A lifting post rides on a cam by a small track roller. Design the pin that carries the roller across the post.
- Roller: bore 15, 19 wide; its maker asks for a g6 pin
- Post: 49.93 diameter, with a pocket 19.4 wide across its middle. Both cheeks are reamed to 15.
- The post slides up into a close bush that covers the pin's ends, so nothing may stand out of the post's surface.
- A set screw from below presses on the pin inside one cheek, 16 from the post's axis.
- Load: 3.7 kN, one quarter of the pallet, across the pin
- The pin goes in from the side and must come out again when the roller is changed.
- 800 a year

A plain pin is enough, since the set screw keeps it from moving. It is 44 mm long: 12.3 mm in each cheek, and its ends lie about 1.8 mm inside the post's round surface even at the edges of the hole. Nothing can score the bush.

The diameter is 14.99 mm, within g6 for the roller, and it slides out of the reamed cheeks by hand once the screw is loosened.

With 3.7 kN spread over the roller, bending comes to about 62 MPa and the pressure in each cheek to 10 MPa. Heat-treated 42CrMo4 bar carries that with a wide margin and needs no hardening after machining. The pin is turned and parted off, then ground centreless. Both ends have 0.5 mm chamfers so that it starts easily.

The model, in CadQuery:

```python
"""Roller pin."""

import cadquery as cq

POST_ROLLER_ID = 15
ROLLER_PIN_D = POST_ROLLER_ID - 0.01
ROLLER_PIN_L = 44
LEAD_IN = 0.5

result = (
    cq.Workplane("XY")
    .circle(ROLLER_PIN_D / 2)
    .extrude(ROLLER_PIN_L / 2, both=True)
    .faces("|Z")
    .edges()
    .chamfer(LEAD_IN)
)
```
